Where a rover leg hangs on its beam, two taper roller bearings sit in one straight bore without any shoulder. Something must keep their outer rings apart. That is your part, and six are needed a year.

From either face of the beam's end, which is 50 mm thick: the bore is 41.97 mm all the way through, and each bearing, 20 × 42 × 15, is pressed in flush. The outer rings' inner ends are 32.8 mm in bore. A 20 mm pin passes through the middle. Half-way along, a 4.5 mm hole leads in from the beam's top, through a wall of 4 mm.

The bearings are preloaded, which pushes the outer rings toward each other. A stalled rear wheel adds 455 N along the pin, acting 452 mm below it. The rings must not creep along the bore.

Two 15 mm bearings in 50 mm leave 20 mm, so that is the length, and it is faced accurately because it sets the bearings' distance. A sleeve in a straight bore also lets the seat be bored right through in one pass.

The outside is 41.91 mm, 0.06 mm under the bore, so it slides in by hand. The inside is 34 mm, just over the rings' own 32.8 mm, so it backs most of their end face and stays well clear of the pin. Inside its 0.5 mm chamfers, each end keeps about 350 mm² of flat; even 10 kN of thrust would be only 29 MPa there, so 6061 is enough and steel would be dead weight.

Preload alone would let both rings and the sleeve creep along the bore together. An M4 thread half-way along takes a screw from the beam's top and ties the sleeve to the beam. It is turned and bored, then cross-tapped.

CAD program (CadQuery, mm):

```python
"""Bearing spacer."""

import cadquery as cq

BEAM = 50

# LEG_PIVOT: taper roller bearing 32004 to ISO 355
od = 42
w = 15
spacer_bore = 34
seat = od - 0.03  # P7

spacer = (
    cq.Workplane("XY", origin=(0, 0, w))
    .circle((seat - 0.06) / 2)
    .circle(spacer_bore / 2)
    .extrude(BEAM - 2 * w)
    .faces("|Z")
    .edges()
    .chamfer(0.5)
)

# M4, through one wall
beam = (
    cq.Workplane("XZ", origin=(0, od / 2, BEAM / 2))
    .circle(4 / 2)
    .extrude((od - spacer_bore) / 2 + 1)
)

result = spacer.cut(beam)
```
